A 10 L spray tank empties through its lowest point, and this part gives the hose fitting something to screw into.
- Tank: rotomoulded HDPE, 3 mm thick. The sump's foot is flat, 36 mm across, with an 18 mm hole.
- Fitting: an elbow with a G1/4 male thread 7 mm long, sealed by an O-ring under its 16 mm hexagon.
- The joint with the tank must stay tight for the tank's life, under pesticide, vibration and a hand's pull on the hose.
- Nothing may stand up inside the sump and hold liquid back.
- Needed: 1,000 a year.

Few glues hold on polyethylene, and a nut with a gasket would stand up inside the sump. Welding avoids both, but it needs the same plastic on each side, so the boss is HDPE too. It is round, so it can be spin welded, and at 1,000 a year it is simply turned from bar.

A spigot centres it in the tank's hole. As the weld melts, the boss sinks by about 0.5 to 1 mm, so a 3 mm spigot, as long as the wall is thick, would stand up in the sump by as much and hold liquid back. This one is 2 mm long; it ends flush or up to 0.5 mm below the sump's floor, and the sump drains. It is 17.6 mm across, because it must spin in the 18 mm hole, where an 18 mm spigot would have no play. The 28 mm shoulder below it lies against the foot and gives a weld ring 5 mm wide.

The body is 17 mm long. That leaves a plain cylinder for the welding chuck and more than the 7 mm of thread that the elbow needs. The G1/4 bore runs right through. The flat lower end takes the O-ring, and its rim is chamfered by 1 mm.

The part in OpenSCAD (millimetres):

```openscad
// Outlet boss. Spin-welded into the sump.

$fn = 96;

tank_wall = 3;
outlet_l = 17;
outlet_d = 28;
outlet_hole = 18;
weld_sink = 1;  // the most that the boss sinks as the weld melts
spin_play = 0.4;  // the spigot spins in the tank's hole
spigot_l = tank_wall - weld_sink;
spigot_d = outlet_hole - spin_play;
g14_d = 13.16;

profile = [
    [g14_d / 2, spigot_l],
    [spigot_d / 2, spigot_l],
    [spigot_d / 2, 0],
    [outlet_d / 2, 0],
    [outlet_d / 2, 1 - outlet_l],
    [outlet_d / 2 - 1, -outlet_l],
    [g14_d / 2, -outlet_l],
];

rotate_extrude()
    polygon(profile);
```
